When a sprayer aircraft's arms are folded for the road, each must be held by its neighbour's hinge and come free with a hand pull of about 30 N. The datum is the point on the hinge's own arm axis beside its pin, x outward along the arm: the hinge has a flat-bottomed nylon lug, 2 to 3 mm thick, that reaches y = 55, where it spans x = −4 to 12, and the folded arm's upright 9 mm peg comes to rest at (27.7, 47.5), reaching 8 mm below the lug's underside. The peg arrives moving toward −x and −y, at 49 degrees to the x axis, and 4,000 such catches are needed a year, for use in mist, dust and sun.

The peg has to push its way in and be pulled out thousands of times, so I want a springy jaw without a moving part. TPU bends that far and comes back; a stiff nylon jaw would need long, thin fingers.

The jaw's bore is 9.1 mm, and its mouth 6.6 mm, so the 9 mm peg spreads it by 2.4 mm. The mouth faces the peg's path at 49 degrees and flares outward, which guides an arm that arrives a little off. About 5 mm of material stands round the bore. I expect about 30 N from this, to be tested and trimmed at the mouth. That takes a hard TPU: reckoned as curved beams, the jaws hold with roughly 0.15 N for each MPa of modulus, so 30 N needs about 200 MPa, a grade of Shore 55D to 60D. A soft 85A, at some 25 MPa, would hold with only 4 N, and trimming the mouth can only lower the force. For mist and sun the grade must be ether-based, black and UV-stabilised.

The catch is a flat plate 4.5 mm thick, moulded in two halves that part through its middle. It lies under the lug on two 4 mm rivets at (3, 37) and (3, 48). Two rivets, 11 mm apart, stop it from turning when the peg pulls 25 mm to one side.

The part in OpenSCAD (millimetres):

```openscad
// Fold catch. x and y count from the datum on the arm's axis; z = 0 is the plate's underside, and its top lies against the lug.

$fn = 96;

MOTOR_R = 681;
HINGE_R = 298;
PIN_Y = -36;
FOLD = 131;
RIVET_HOLE = 4.1;
CATCH_RIVETS = [[3, 37], [3, 48]];
CATCH_T = 4.5;
CATCH_JAW = 5;
CATCH_MOUTH = 6.6;
PEG_AT = [0, -35];
PEG_D = 9;
eps = 0.01;

function turn(p, a) = [p.x * cos(a) - p.y * sin(a), p.x * sin(a) + p.y * cos(a)];

NEXT_PIN = [-HINGE_R, 0] + turn([HINGE_R, PIN_Y], 90);
FOLDED_PEG = NEXT_PIN + turn([MOTOR_R - HINGE_R, -PIN_Y] + PEG_AT, 90 - FOLD);

r = PEG_D / 2;
half = CATCH_MOUTH / 2;
x = CATCH_RIVETS[0].x;
near = CATCH_RIVETS[0].y;
far = CATCH_RIVETS[1].y;

// Rounds every corner of a profile, outer and inner.
module rounded(r) {
    offset(r = -r) offset(delta = r)
        offset(r = r) offset(delta = -r)
            children();
}

module plate() {
    rounded(2)
        polygon([
            [x - 6, near - 6],
            [x + 8, near - 6],
            [FOLDED_PEG.x, FOLDED_PEG.y - 7],
            [FOLDED_PEG.x - 4, FOLDED_PEG.y - 2],
            [x + 9, far - 4],
            [x + 7, far + 6],
            [x - 6, far + 6]
        ]);
}

// The jaw opens square to the line from the hinge pin to the peg.
module mouth() {
    to_peg = FOLDED_PEG - NEXT_PIN;
    translate(FOLDED_PEG)
        rotate(atan2(to_peg.y, to_peg.x) + 90)
            polygon([
                [0, -half],
                [r, -half],
                [3 * r, -half - 5],
                [3 * r, half + 5],
                [r, half],
                [0, half]
            ]);
}

module catch() {
    difference() {
        linear_extrude(CATCH_T)
            union() {
                plate();
                translate(FOLDED_PEG) circle(d = PEG_D + 2 * CATCH_JAW);
            }

        translate([0, 0, -eps])
            linear_extrude(CATCH_T + 2 * eps)
                union() {
                    translate(FOLDED_PEG) circle(d = PEG_D + 0.1);
                    mouth();
                }

        for (at = CATCH_RIVETS)
            translate([at.x, at.y, -eps])
                cylinder(d = RIVET_HOLE, h = CATCH_T + 2 * eps);
    }
}

catch();
```
